- Closes a servo's gear train, holds its shafts from above and hangs the servo in its tray.
- Datum: base z 0, mid-length x 0.
- Below: housing 40.6 x 19.6 at seam z 24.4, with tongues 1.6 high, 17.48 over their outer faces, and 1.14 slots between them at x 4.75.
- Tray: face z 26.3, opening 41.5 x 20.5, bushes with 4.4 necks on 48 x 10.
- Pins 1.5 across, tops z 35.2: x -0.7 (45 N sideways; gear 15.5 across to z 33.8, hub to z 33.1 in a 3.9 recess) and x -10.45 (gear 16.4 across to z 25.1, hub to z 33.8).
- Output, x 10.5: wheel 17.1 across, z 25.5 to 30.5; bearing ring 8.04 across, lower flange 9 x 0.65, z 34.3 to 36.9, 105 N; shaft 5.9. A control disc turns from z 38.8.
- The output's lug, 2.6 wide, 7.1 long, top z 34.05, must stop at ±100 degrees from +x under 0.4 N m.
- Four 2 mm tapping screws, x ±18.2, y ±7.7, tips z 29.4.
- Dust, damp air. 200,000 yearly.

The loads come in at the roof and leave through the ears, so both are one ABS moulding with 1.05 mm walls. The ears are 2.5 thick, with a gusset each and 4.4 holes open to the tips.

The bearing ring presses 0.04 tight into an 8.00 seat. A collar to z 37.9 gives that seat its depth and stays 0.9 below the disc. The pin sockets are 1.51, just free, because the pins are already fixed at their lower ends. A 1 mm cross rib braces the boss that takes 45 N.

Two wedges between roof and wall stop the lug. Their faces start 4.6 from the axis, so contact centres near 5.85 mm: 0.4 / 0.00585 = 68 N on about 7.7 mm2, or 9 MPa. They are cored to avoid thick plastic.

The side walls are eased round the output wheel, leaving 0.25 mm. A key on each wall enters the slots with 0.02 a side and sets the case lengthwise. The screws run 5 mm into tapered pilots.

CAD program (build123d, mm):

```python
"""Top case."""

import math
from collections import namedtuple
from build123d import *

CASE_L, CASE_W, CASE_H = 41, 20, 36
CORNER_R = 1.2
DRAFT = 0.5
COVER_H = 2.8  # seam of bottom cover and middle case
SEAM = 24.4  # seam of middle case and top case
TOP_WALL = 1.05
LIP_W = 0.9
KEY_X, KEY_W = 4.75, 1.1  # a key on each wall sets it lengthwise, between the centre pin and the output
SCREW_X, SCREW_Y = 18.2, 7.7
SCREW_D = 2
SCREW_PILOT_D = 1.7
SCREW_PILOT_DEPTH = {-SCREW_X: 7.5, SCREW_X: 9}  # cored up to the shoulder at each end
COLUMN_R = 2.1  # corner columns round the screws
SCREW_PLACES = [(sx * SCREW_X, sy * SCREW_Y) for sx in (-1, 1) for sy in (-1, 1)]
SHOULDER_H = 35.2
SHOULDER = [(-21, 32.8), (-1.3, SHOULDER_H), (18.3, SHOULDER_H), (21, 32.5)]
ROOF = [(-17.6, 32.4), (-14.2, CASE_H), (18.6, CASE_H), (19.7, 32.4)]
ROOF_W = 18
COLLAR_D, COLLAR_TOP_D, COLLAR_TOP = 13, 10, 37.9  # raised collar round the output
EAR_SPAN, EAR_W, EAR_T, EAR_Z, EAR_R = 53.2, 18.6, 2.5, 26.3, 0.6
MOUNT_L, MOUNT_W, MOUNT_D, MOUNT_SLOT = 48, 10, 4.4, 2.4  # standard servo tray pattern 48 x 10
GUSSET_L, GUSSET_H, GUSSET_T = 4.5, 2.6, 1.2
Mesh = namedtuple("Mesh", "module pinion wheel centres shift pinion_addendum wheel_addendum pinion_thinning backlash")
PIN_CENTRES, OUTPUT_CENTRES = 9.75, 11.2
MESH_4 = Mesh(0.6, 10, 27, OUTPUT_CENTRES, 0.25, 1, 0.8, 0.06, 0.09)
PRESSURE_ANGLE = 20
OUTPUT_X = 10.5
CENTRE_X = round(OUTPUT_X - OUTPUT_CENTRES, 2)
MOTOR_X = CENTRE_X - PIN_CENTRES
PIN_TOP = 35.2
PIN_END_PLAY = 0.15
ROOF_SOCKET_D = 1.51
END_PLAY, TIP_GAP = 0.25, 0.25  # along and round the gears, with room for nylon to swell
ROOT_R = 0.3  # inside corners of the mouldings
GEAR_2_TOP = 33.8
GEAR_3_HUB_TOP = 33.1
OUTPUT_Z = 25.5
OUTPUT_WEB = 1.5
ROOF_BOSS_D = 3.4
BRACE_T, BRACE_REACH = 1, 5.2  # braces the long pin's boss against the tooth forces
SHOULDER_Z = 34.05
RING_L = 2.6
RING_SEAT_D = 8
RING_Z = SHOULDER_Z + END_PLAY
RING_FLANGE_T = CASE_H - TOP_WALL - RING_Z
SHAFT_HOLE_D = 6.4
TRAVEL = 100  # each way from the middle; pulses of 0.5 to 2.5 ms command 93, so they stay off the stops
LUG_W = 2.6
STOP_T, STOP_L, STOP_FROM, STOP_Z, STOP_CORE_D = 1.2, 5, 4.6, 30.9, 1.3
BOTTOM = (Align.CENTER, Align.CENTER, Align.MIN)


def level(z):
    return Plane.XY.offset(z)


def hanging(z):
    """A plane at height z that faces down."""
    return Plane((0, 0, z), x_dir=(1, 0, 0), z_dir=(0, 0, -1))


def edges_at(part, z):
    """The edges that lie level at height z."""
    return ShapeList(e for e in part.edges() if all(abs((e @ t).Z - z) < 0.001 for t in (0, 0.5, 1)))


def lean(height, angle=DRAFT):
    """What a drafted wall moves in over this height."""
    return height * math.tan(math.radians(angle))


def case_size(z, inset=0):
    """Length and width of the case at height z, less a wall."""
    less = 2 * (lean(z - COVER_H) + inset)
    return CASE_L - less, CASE_W - less


def corners(radius):
    """The four corners of the case, each rounded about its screw."""
    side = 8
    with BuildSketch() as pads:
        with GridLocations(2 * (SCREW_X - radius) + side, 2 * (SCREW_Y - radius) + side, 2, 2):
            RectangleRounded(side, side, radius)
    return pads.sketch


def involute(angle):
    return math.tan(angle) - angle


def wheel_shift(mesh):
    angle, teeth = math.radians(PRESSURE_ANGLE), mesh.pinion + mesh.wheel
    working = math.acos(mesh.module * teeth / 2 * math.cos(angle) / mesh.centres)
    return (involute(working) - involute(angle)) * teeth / (2 * math.tan(angle)) - mesh.shift


def wheel_tip(mesh):
    return mesh.module * (mesh.wheel / 2 + wheel_shift(mesh) + mesh.wheel_addendum)


def lowered(line, by):
    """A side outline moved inward by a wall."""
    points = [Vector(x, z) for x, z in line]
    inward = [(b - a).normalized().rotate(Axis.Z, -90) for a, b in zip(points, points[1:])]
    moves = [inward[0], *((a + b) / (1 + a.dot(b)) for a, b in zip(inward, inward[1:])), inward[-1]]
    return [((p + m * by).X, (p + m * by).Y) for p, m in zip(points, moves)]


def top_form(wall=0.0):
    """The top case as one solid with shoulders and roof; with a wall, the room inside it."""
    shoulder, roof = lowered(SHOULDER, wall), lowered(ROOF, wall)
    with BuildPart() as plateau:
        with BuildSketch(Plane.XZ):
            Polygon(*roof[::-1], align=None)
        extrude(amount=CASE_W, both=True)
        with BuildSketch(Plane.YZ):
            with Locations((0, CASE_H)):
                Trapezoid(ROOF_W - 2 * wall + 2 * lean(6, 3), 6, 87, align=(Align.CENTER, Align.MAX))
        extrude(amount=CASE_L, both=True, mode=Mode.INTERSECT)
        fillet(plateau.edges().group_by(Axis.Z)[-1], ROOT_R)
    with BuildPart() as form:
        with BuildSketch(Plane.XZ):
            Polygon(*shoulder[::-1], (shoulder[0][0], SEAM), (shoulder[-1][0], SEAM), align=None)
        extrude(amount=CASE_W, both=True)
        add(plateau.part)
        with BuildSketch(level(SEAM)):
            if wall:
                Rectangle(*case_size(SEAM, wall))
            else:
                RectangleRounded(*case_size(SEAM), CORNER_R - lean(SEAM - COVER_H))
        extrude(amount=CASE_H - SEAM + 1, taper=DRAFT, mode=Mode.INTERSECT)
        if wall:
            with BuildSketch(hanging(CASE_H)):
                add(corners(COLUMN_R))
            extrude(amount=CASE_H - SEAM + 1, taper=DRAFT, mode=Mode.SUBTRACT)
    return form.part


ceiling, long_z, short_z = CASE_H - TOP_WALL, GEAR_3_HUB_TOP + END_PLAY, GEAR_2_TOP + END_PLAY
with BuildPart() as top:
    add(top_form())
    # Mounting ears with open holes and a gusset each
    with BuildSketch(level(EAR_Z)):
        RectangleRounded(EAR_SPAN, EAR_W, EAR_R)
        with GridLocations(MOUNT_L, MOUNT_W, 2, 2):
            Circle(MOUNT_D / 2, mode=Mode.SUBTRACT)
        with GridLocations(EAR_SPAN, MOUNT_W, 2, 2):
            Rectangle(EAR_SPAN - MOUNT_L, MOUNT_SLOT, mode=Mode.SUBTRACT)
    extrude(amount=EAR_T)
    fillet([e for e in edges_at(top, EAR_Z + EAR_T) if abs(e.center().X) > CASE_L / 2 and abs(e.center().Y) > EAR_W / 2 - 0.01], 0.4)
    root, ear_top = CASE_L / 2 - 0.6, EAR_Z + EAR_T
    with BuildSketch(Plane.XZ):
        Polygon((root, ear_top), (root + GUSSET_L, ear_top), (root, ear_top + GUSSET_H), align=None)
        mirror(about=Plane.YZ)
    extrude(amount=GUSSET_T / 2, both=True)
    with Locations((OUTPUT_X, 0, CASE_H)):
        Cone(COLLAR_D / 2, COLLAR_TOP_D / 2, COLLAR_TOP - CASE_H, align=BOTTOM)
    add(top_form(TOP_WALL), mode=Mode.SUBTRACT)
    # The walls are eased round the output wheel
    tips = wheel_tip(MESH_4) + TIP_GAP
    with Locations((OUTPUT_X, 0, SEAM)):
        Cone(tips + lean(STOP_Z - SEAM), tips, STOP_Z - SEAM, align=BOTTOM, mode=Mode.SUBTRACT)
    # Bosses and sockets for both pins; the long pin's is braced
    with BuildSketch(Plane.YZ.offset(CENTRE_X)):
        Polygon((-ROOF_BOSS_D / 2, short_z + 0.15), (ROOF_BOSS_D / 2, short_z + 0.15), (BRACE_REACH, ceiling), (-BRACE_REACH, ceiling), align=None)
    extrude(amount=BRACE_T / 2, both=True)
    for x, mouth_z in ((CENTRE_X, long_z), (MOTOR_X, short_z)):
        with Locations((x, 0, mouth_z)):
            Cylinder(ROOF_BOSS_D / 2, ceiling - mouth_z, align=BOTTOM)
        with Locations(hanging(mouth_z)):
            with Locations((x, 0)):
                CounterSinkHole(ROOF_SOCKET_D / 2, ROOF_SOCKET_D / 2 + 0.2, PIN_TOP + PIN_END_PLAY - mouth_z, 90)
    # Two cored wedges between roof and wall, which the output gear's lug meets
    flank = LUG_W / 2 - lean(ceiling - OUTPUT_Z - OUTPUT_WEB)
    near, far = (Vector(OUTPUT_X, 0) + Vector(r, flank).rotate(Axis.Z, TRAVEL) for r in (STOP_FROM, CASE_W / 2 - 0.6))
    with BuildSketch(hanging(ceiling)):
        Polygon((near.X, near.Y), (far.X, far.Y), (far.X - STOP_L, far.Y), (near.X - STOP_T, near.Y), align=None)
        mirror(about=Plane.XZ)
    extrude(amount=ceiling - STOP_Z, taper=DRAFT)
    with Locations(*[(far.X - 1.3, side * (far.Y - 1.3), STOP_Z) for side in (-1, 1)]):
        Cylinder(STOP_CORE_D / 2, SHOULDER_H - TOP_WALL - STOP_Z, align=BOTTOM, mode=Mode.SUBTRACT)
    # Keys, which stand between the deck's tongues
    with BuildPart(mode=Mode.PRIVATE) as key:
        with BuildSketch():
            Rectangle(KEY_W + 2 * lean(STOP_Z - SEAM), 1.6 * LIP_W)
        extrude(amount=STOP_Z - SEAM, taper=DRAFT)
    with Locations(hanging(STOP_Z) * Pos(KEY_X, 0)):
        with GridLocations(0, case_size(SEAM, TOP_WALL)[1] - LIP_W / 2, 1, 2):
            add(key.part)
    # Ring seat with its lead-in, and the shaft's hole
    seat = RING_SEAT_D / 2
    with Locations((OUTPUT_X, 0, ceiling)):
        Cylinder(seat, RING_L - RING_FLANGE_T + 0.15, align=BOTTOM, mode=Mode.SUBTRACT)
        Cone(seat + 0.2, seat - 0.1, 0.3, align=BOTTOM, mode=Mode.SUBTRACT)
        Cylinder(SHAFT_HOLE_D / 2, COLLAR_TOP, align=BOTTOM, mode=Mode.SUBTRACT)
    # Screw pilots
    for x, y in SCREW_PLACES:
        with Locations((x, y, SEAM)):
            Cone(SCREW_PILOT_D / 2, SCREW_PILOT_D / 2 - lean(SCREW_PILOT_DEPTH[x]), SCREW_PILOT_DEPTH[x], align=BOTTOM, mode=Mode.SUBTRACT)
            Cone(SCREW_D / 2 + 0.05, SCREW_PILOT_D / 2 - 0.05, 0.4, align=BOTTOM, mode=Mode.SUBTRACT)

result = top.part
```
